Inside a valve positioner, a rotary sensor has to be held over the end of a shaft. Heights are from the plate it all stands on, positions from the shaft axis. The sensor's mounting face is at 29 mm; below it hang an M10 x 0.75 neck 5.5 long and a 2 mm locating pin at (0, 8.5). Its case is 22 mm across. A flexible coupling 15 mm in diameter spins between heights 2.5 and 22.5 and pushes with up to 1.5 N along the axis and 2.3 N across it. The plate offers two M3 threads at (−23, ±7). The housing lifts off over your part through an opening from x −35 to 13, y ±13.5. Shaft and threads won't line up exactly, so the sensor must be able to find its centre during assembly. We need 2,000 a year.

A Z of sheet does this with two bends: a foot toward −x for the screws, a web beside the coupling and a shelf over it. I cut it by laser from 1.5 mm 304 and fold it at a 1.5 mm inner radius, which needs no tool of its own.

It is 24 wide and runs from x −29 to 11, so the housing's opening clears it all round. The web's face is 13.5 from the axis, 6 mm off the coupling.

Stiffness matters more than strength, since the sensor must stay in line with the shaft. Under 2.3 N across the shaft the web bends 2.3 × 27.5³ / (3 × 193,000 × 6.75) = 0.012 mm.

The foot has slots 5 x 3.6 for the M3 screws. They leave 1 mm each way in x and 0.3 in y, so the coupling centres the sensor before the screws are tightened. A 2.2 mm hole takes the locating pin.

The part in build123d (millimetres):

```python
"""Sensor bracket. A stiff Z of sheet. Its slots let the coupling centre the sensor before the foot is screwed down."""

from build123d import *

BRACKET_T, BRACKET_R, BRACKET_W, BRACKET_H = 1.5, 1.5, 24, 29
BRACKET_FOOT_X, BRACKET_WEB_X, BRACKET_TIP_X, BRACKET_CORNER_R = -29, -15, 11, 2
BRACKET_SCREWS = [(-23, -7), (-23, 7)]
BRACKET_SLOT = (5, 3.6)
POT_HOLE_D, POT_PEG_AT, POT_PEG_HOLE_D = 10.2, (0, 8.5), 2.2

t, web, top = BRACKET_T, BRACKET_WEB_X, BRACKET_H
with BuildPart() as bracket:
    with BuildSketch(Plane.XZ) as side:
        Polygon((BRACKET_FOOT_X, 0), (web + t, 0), (web + t, top - t), (BRACKET_TIP_X, top - t), (BRACKET_TIP_X, top), (web, top), (web, t),
                (BRACKET_FOOT_X, t), align=None)
        for corner, radius in (((web, t), BRACKET_R), ((web + t, top - t), BRACKET_R), ((web + t, 0), BRACKET_R + t), ((web, top), BRACKET_R + t)):
            fillet(side.vertices().sort_by_distance(corner)[0], radius)
    extrude(amount=BRACKET_W / 2, both=True)
    ends = bracket.edges().filter_by(Axis.Z).group_by(Axis.X)
    fillet(ends[0] + ends[-1], BRACKET_CORNER_R)
    with BuildSketch():
        Circle(POT_HOLE_D / 2)
        with Locations(POT_PEG_AT):
            Circle(POT_PEG_HOLE_D / 2)
        with Locations(*BRACKET_SCREWS):
            SlotOverall(*BRACKET_SLOT)
    extrude(amount=top, mode=Mode.SUBTRACT)

result = bracket.part
```
